- Hub of the front idler wheel in a rubber track drive; 300 a year.
- The wheel's rim is a steel disc, 260 mm across and 19 mm thick, fixed round the hub at mid-length. Its centre hole is cut to suit.
- Inside run two 6206 ball bearings, 62 mm outside and 16 mm wide. Shoulders on the fixed axle put their inner faces 23.5 mm either side of the middle.
- The hub must stop the bearings from moving outward, and hold a 62 x 7 mm shaft seal beyond each.
- The arms that carry the axle are 104.2 mm apart.
- The belt and the tensioner load the wheel with 9 kN, half on each bearing.
- It works in mud and must need no greasing.

The bearings, their stops and the seals set the length. From the middle out come 23.5 mm to the bearing, 16 mm of bearing, a circlip groove of 2.15 mm and the 7 mm seal, set in by 1 mm. That makes 100 mm in all, with 2.1 mm free at each arm.

One straight bore serves bearings and seals, so it is cut in one pass. At 61.98 mm it grips the outer rings, which turn with the wheel. Circlips in 65 mm grooves take the side thrust, so the bore needs no shoulder.

An outside diameter of 80 mm leaves a wall of 9 mm, and 7.5 mm at the grooves. I turn the hub from S355, because it is welded into the disc. Welding pulls the bore out of round, so it is finished only afterwards.

The part in build123d (millimetres):

```python
"""Idler hub."""

import math
from build123d import *

LEAD_IN = 1
BEARING_D = 62
BEARING_W = 16
BEARING_AT = 23.5
BORE_CLIP_AT = BEARING_AT + BEARING_W
BORE_CLIP_GROOVE = 65
BORE_CLIP_SLOT = 2.15
WHEEL_L, WHEEL_BORE, IDLER_HUB_D = 100, BEARING_D - 0.02, 80  # N7
Z = Vector(0, 0, 1)
CUT = Mode.SUBTRACT


def closed(turns):
    """A face from (start, middle, end) of each corner, joined by straight lines; a sharp corner has no middle."""
    edges = []
    for (start, middle, end), following in zip(turns, turns[1:] + turns[:1]):
        if middle is not None:
            edges.append(Edge.make_three_point_arc(start, middle, end))
        if (following[0] - end).length > 1e-6:
            edges.append(Edge.make_line(end, following[0]))
    face = Face(Wire(edges))
    return face if face.normal_at().Z > 0 else -face


def outline(corners):
    """A face from corners (x, y) or (x, y, radius)."""
    points, turns = [Vector(c[:2]) for c in corners], []
    for k, (corner, p) in enumerate(zip(corners, points)):
        r = corner[2] if len(corner) > 2 else 0
        u, v = (points[k - 1] - p).normalized(), (points[(k + 1) % len(points)] - p).normalized()
        half = math.radians(u.get_angle(v)) / 2
        turns.append((p + u * (r / math.tan(half)), p + (u + v).normalized() * (r / math.sin(half) - r), p + v * (r / math.tan(half))) if r else (p, None, p))
    return closed(turns)


def drum(starts, way, diameter, length, mode=Mode.ADD):
    """Feature: a cylinder from each start along way."""
    add([Solid.make_cylinder(diameter / 2, length, Plane(Vector(p), z_dir=way)) for p in starts], mode=mode)


def drill(starts, way, diameter, depth):
    """Feature: a plain hole from each start along way."""
    drum(starts, way, diameter, depth, CUT)


def both(size):
    return (-size, size)


def turned(profile):
    """A round piece about Z from its half section (radius, z)."""
    with BuildPart() as piece:
        with BuildSketch(Plane.XZ):
            add(outline(profile))
        revolve(axis=Axis.Z)
    return piece.part


def sleeve(outside, bore, start, end, edge=LEAD_IN):
    """The half section of a tube with all four edges chamfered."""
    r, b = outside / 2, bore / 2
    return [(b + edge, start), (r - edge, start), (r, start + edge), (r, end - edge), (r - edge, end), (b + edge, end), (b, end - edge), (b, start + edge)]


def clip_grooves():
    """Feature: the grooves in a wheel's bore, outside its bearings."""
    for end in (-1, 1):
        drill([Z * (end * BORE_CLIP_AT)], Z * end, BORE_CLIP_GROOVE, BORE_CLIP_SLOT)


with BuildPart() as hub:
    add(turned(sleeve(IDLER_HUB_D, WHEEL_BORE, *both(WHEEL_L / 2))))
    clip_grooves()

result = hub.part
```
